Please design the insulating block that holds a transformer's two output terminals, 100 V and 10 A, on its steel top plate. Heights are from the plate's top, widths from the block's middle.

- Plate: 2 mm thick, with a notch 28.2 mm wide for the block to hang through, and M3 threads at ±19.5 mm. The notch is open at the plate's edge; its closed side is 8.6 mm from the block's middle.
- Terminals: brass pads on two legs, each 4.8 × 1.2 mm and 11.2 mm apart between centres. Retaining lugs are formed on the legs 4.5 mm below the pad. One leg runs 17.5 mm down, and a lead is soldered to it.
- Under each pad: an M4 nut, 7 mm across flats and 3.2 mm high, which must not turn.
- Wires: ring lugs up to 8.5 mm wide, which must not swing together.
- Cover: clear, 16.5 mm high inside. Its springy lips close to 18.2 mm apart at 12.7 mm high.
- End caps: sheet steel, one held on each end of the block by its M3 screw, with the underside 10 mm high. A tab on each, 9.5 mm wide, keeps the cover from sliding off; it stands 13.6 mm from the block's middle and reaches 19.5 mm high.

Live metal needs 6.1 mm of air and 8.2 mm of surface path to steel. A screwdriver pushes with 100 N. Air 40 °C; yearly need 2,000.

Barriers, nut pockets and clip edges in one insulating piece call for injection moulding. PBT-GF30 is stiff and stands brief soldering heat nearby; as it holds live parts, it must be a V0 grade. Everything draws straight up or down, with draft on the barriers and pockets, so the mould needs no slides.

An 8.5 mm lug gets a 9 mm bay. With a 2 mm barrier between the bays, the pitch is 11 mm. The end barriers are 3.5 mm thick, for an estimated 7.7 mm of air and 8.7 mm of surface to the steel at the ears, still to be measured. The barriers also run down to 12 mm below the plate's top, between the soldered legs.

The deck is 4.5 mm thick, to match the terminals' lugs. Hexagonal pockets 7.2 mm across stop the nuts turning. The barriers widen to 19.4 mm near the top, so the cover's lips catch underneath.

A 100 N push on one terminal, between screws 39 mm apart, gives 100 × 14 × 25 / 39 = 897 N·mm. The two side walls, 1.3 × 13.5 mm, have 79 mm³: 11 MPa.

The model, in CadQuery:

```python
"""Secondary block."""

from math import cos, radians, tan
import cadquery as cq

DRAFT, SLOPE = 0.5, tan(radians(1))  # 0.5 degrees on barriers, body and pockets; 1 degree on the long sides, bosses and their bores
M4_CLEAR = 4.5
OUT_POLES = 2
PITCH = 11
BLOCK_D, BODY_D, BASE_T, SEAT_Z, DECK_T = 18, 16, 3, 6, 4.5
RIB_T, END_RIB_T, RIB_H, RIB_DROP, SKIRT_DROP = 2, 3.5, 16.5, 12, 7.5  # wired end pole to its cap: 7.7 of air, 8.7 of creepage
EAR_L, EAR_SCREW, EAR_HOLE, BOSS_D, BOSS_H = 10, 6, 3.5, 7.4, 10
POCKET_W = 8.6
POCKET_D = 13.2
SEAT_PLAY = 0.2
TERMINAL_T = 1.2
TERMINAL_R = 1
TAIL_Y = 6.2
TAIL_W = 4.8
BEAD_Y, BEAD_Z, BEAD_UNDER = 9.7, 15.3, 2.6  # the cover clips over a bead on each barrier
COVER_R = 1
COVER_PLAY = 0.1
COVER_FLAT = BEAD_Y + COVER_PLAY - COVER_R
M4 = 4
NUT_M4 = (M4, 7, 3.2)


def block_length(poles):
    return poles * PITCH - RIB_T + 2 * END_RIB_T


def ear_x(poles):
    return block_length(poles) / 2 + EAR_SCREW


def pole_xs(poles):
    return [(k - (poles - 1) / 2) * PITCH for k in range(poles)]


def block_pockets(poles):
    """A chamber under each pole for the screw's tip and the terminal's legs"""
    return (
        cq.Workplane("XY", origin=(0, 0, -SKIRT_DROP))
        .pushPoints([(x, 0) for x in pole_xs(poles)])
        .rect(POCKET_W, POCKET_D)
        .extrude(SKIRT_DROP + SEAT_Z - DECK_T, taper=DRAFT)
    )


def block_profile():
    """A block seen from its end: it widens up to the beads, whose tops lead the cover on."""
    neck = BEAD_Z - BEAD_UNDER
    half = [(BLOCK_D / 2 - (neck + RIB_DROP) * SLOPE, -RIB_DROP), (BLOCK_D / 2, neck),
            (BEAD_Y, BEAD_Z), (COVER_FLAT, RIB_H)]
    return cq.Workplane("YZ").polyline(half + [(-y, z) for y, z in reversed(half)]).close()


poles = OUT_POLES

length = block_length(poles)
pole_points = [(x, 0) for x in pole_xs(poles)]
end_rib_x = (length - END_RIB_T) / 2
web_x = (length + EAR_SCREW - END_RIB_T) / 2
ear_points = [(-ear_x(poles), 0), (ear_x(poles), 0)]

block = cq.Workplane("XY").box(length + 2 * EAR_L, BLOCK_D, BASE_T, centered=(True, True, False))
for body, rib, back in ((SEAT_Z, RIB_H, BLOCK_D), (-SKIRT_DROP, -RIB_DROP, BODY_D / 2)):
    block = block.union(cq.Workplane("XY").rect(poles * PITCH, BODY_D).extrude(body, taper=DRAFT))
    block = block.union(  # barriers between the screws, and between the tails
        cq.Workplane("XY", origin=(0, back - BLOCK_D, 0))
        .pushPoints([(x, 0) for x in pole_xs(poles - 1)])
        .rect(RIB_T, 2 * BLOCK_D)
        .pushPoints([(-end_rib_x, 0), (end_rib_x, 0)])
        .rect(END_RIB_T, 2 * BLOCK_D)
        .extrude(rib, taper=DRAFT)
    )
block = block.intersect(block_profile().extrude(length, both=True))

# a web and a boss under each end cap
block = block.union(
    cq.Workplane("XY")
    .pushPoints([(-web_x, 0), (web_x, 0)])
    .rect(EAR_SCREW, RIB_T)
    .extrude(SEAT_Z, taper=DRAFT)
)
boss = cq.Solid.makeCone(BOSS_D / 2 + BOSS_H * SLOPE, BOSS_D / 2, BOSS_H)
bore = cq.Solid.makeCone(EAR_HOLE / 2, EAR_HOLE / 2 + BOSS_H * SLOPE, BOSS_H)
block = block.union(cq.Workplane("XY").pushPoints(ear_points).eachpoint(lambda loc: boss.moved(loc)))
block = block.cut(cq.Workplane("XY").pushPoints(ear_points).eachpoint(lambda loc: bore.moved(loc)))

block = block.cut(block_pockets(poles))
seat = cq.Workplane("XY", origin=(0, 0, SEAT_Z))
block = block.cut(seat.pushPoints(pole_points).circle(M4_CLEAR / 2).extrude(-DECK_T))
block = block.cut(
    cq.Workplane("XY", origin=(0, 0, SEAT_Z))
    .rarray(PITCH, 2 * TAIL_Y - TERMINAL_T, poles, 2)
    .rect(TAIL_W + SEAT_PLAY, TERMINAL_T + SEAT_PLAY)
    .extrude(-DECK_T)
)
block = block.cut(  # a nut lies trapped under each terminal
    cq.Workplane("XY", origin=(0, 0, SEAT_Z))
    .pushPoints(pole_points)
    .polygon(6, (NUT_M4[1] + SEAT_PLAY) / cos(radians(30)))
    .extrude(-NUT_M4[2] - SEAT_PLAY / 2, taper=DRAFT)
)
block = block.cut(  # room for the terminal's bends
    cq.Workplane("XY", origin=(0, 0, SEAT_Z))
    .pushPoints(pole_points)
    .box(TAIL_W + 2 * SEAT_PLAY, 2 * (TAIL_Y + SEAT_PLAY), 2 * TERMINAL_R)
)

result = block
```
